- Inner half of a clamp that holds an 8 mm round switch on the end of a gripper, and sets the switch's height. 3,000 a year.
- Datum: centre of the housing's underside, X toward the end, Z up.
- Housing: flat end wall at X 26; M2.5 threads at Y ±6.5, Z 27. A step juts out to X 28 below Z 16. The top, at Z 37, must stay free.
- Switch: axis upright at X 31, Y 0. Its sensing face must stop at Z 17.5.
- A steel target 4.8 mm wide, top at Z 17, passes under the switch along X.
- The clamp's outer half meets this one on the plane X 31.
- Load: two small screws, and the push of a hand on the switch.

The customer should be able to push the switch in until it stops and find the distance right. So the lower end carries two lugs, each 4.5 mm wide and 1.2 mm thick, whose upper faces lie at Z 17.5. The 5.6 mm between them lets the target through with 0.4 mm a side.

The rest is a block 20 x 19 mm and 5 mm thick, which fills the space from wall to switch axis. Half the 8 mm bore lies open in its split face, so the mould opens straight with no slides, and the sides have 1 degree of draft.

A solid block would sink as it cools. Four pockets in the split face leave a 1.7 mm floor and keep the walls even. At 3,000 a year, moulding beats cutting a shape like this, and glass-filled PA6 keeps the lugs stiff. Two 2.8 mm holes pass the screws.

The model, in FreeCAD:

```python
"""Clamp saddle. The origin is the brief's X 31, Y 0, Z 27; here Y points up and Z toward the housing."""

import math

import FreeCAD as App
import Part
from FreeCAD import Vector

NOSE_W = 4.8  # width of the steel target
CLAMP_W = 20
SADDLE_T = 5
CLAMP_R = 0.8
SENSOR_D = 8
CLAMP_H = 19
DRAFT = 1
LUG_L, LUG_T, LUG_H, LUG_R, LUG_GAP = 4.5, 1.2, 4, 0.5, NOSE_W + 0.8
CLAMP_SCREW_Y = 6.5
CLAMP_HOLE_D = 2.8
CORE_L, CORE_W, CORE_WALL, CORE_R, CORE_PITCH = 3.5, 4.8, 1.7, 0.9, (13.5, 11.6)
SIDES = (1, -1)


def rounded_rectangle(length, width, radius, z):
    x, y = length / 2 - radius, width / 2 - radius
    centres = [(x, y), (-x, y), (-x, -y), (x, -y)]
    arcs = [
        Part.makeCircle(radius, Vector(cx, cy, z), Vector(0, 0, 1), 90 * i, 90 * (i + 1))
        for i, (cx, cy) in enumerate(centres)
    ]
    edges = []
    for arc, following in zip(arcs, arcs[1:] + arcs[:1]):
        start = arc.valueAt(arc.LastParameter)
        end = following.valueAt(following.FirstParameter)
        edges += [arc, Part.makeLine(start, end)]
    return Part.Wire(edges)


def drafted_block(length, width, radius, height):
    inset = height * math.tan(math.radians(DRAFT))
    bottom = rounded_rectangle(length, width, radius, 0)
    top = rounded_rectangle(length - 2 * inset, width - 2 * inset, radius - inset, height)
    block = Part.makeLoft([bottom, top], True, True)
    top_edges = [e for e in block.Edges if e.CenterOfMass.z > height - 0.01]
    return block.makeFillet(radius / 2, top_edges)


def clamp_block(thickness, pinch):
    """The split face lies on z = 0 and the switch along Y."""
    clamp = drafted_block(CLAMP_W, CLAMP_H, CLAMP_R, thickness)
    clamp = clamp.cut(
        Part.makeCylinder(SENSOR_D / 2, 2 * CLAMP_H, Vector(0, -CLAMP_H, -pinch), Vector(0, 1, 0))
    )
    core = drafted_block(CORE_L, CORE_W, CORE_R, thickness - CORE_WALL)
    for sx in SIDES:
        for sy in SIDES:  # pockets keep the walls even
            clamp = clamp.cut(core.translated(Vector(sx * CORE_PITCH[0] / 2, sy * CORE_PITCH[1] / 2, 0)))
    for side in SIDES:
        clamp = clamp.cut(
            Part.makeCylinder(CLAMP_HOLE_D / 2, thickness + 2, Vector(side * CLAMP_SCREW_Y, 0, -1))
        )
    return clamp


saddle = clamp_block(SADDLE_T, 0)
# The switch stops on the lugs, and the steel target passes between them
lug = drafted_block(LUG_L, 2 * LUG_T, LUG_R, LUG_H)
for side in SIDES:
    saddle = saddle.fuse(lug.translated(Vector(side * (LUG_GAP + LUG_L) / 2, -CLAMP_H / 2, 0)))
saddle = saddle.removeSplitter()
saddle = saddle.cut(
    Part.makeCylinder(SENSOR_D / 2, CLAMP_H, Vector(0, -CLAMP_H / 2, 0), Vector(0, 1, 0))
)

result = saddle.removeSplitter()
Part.show(result)
```
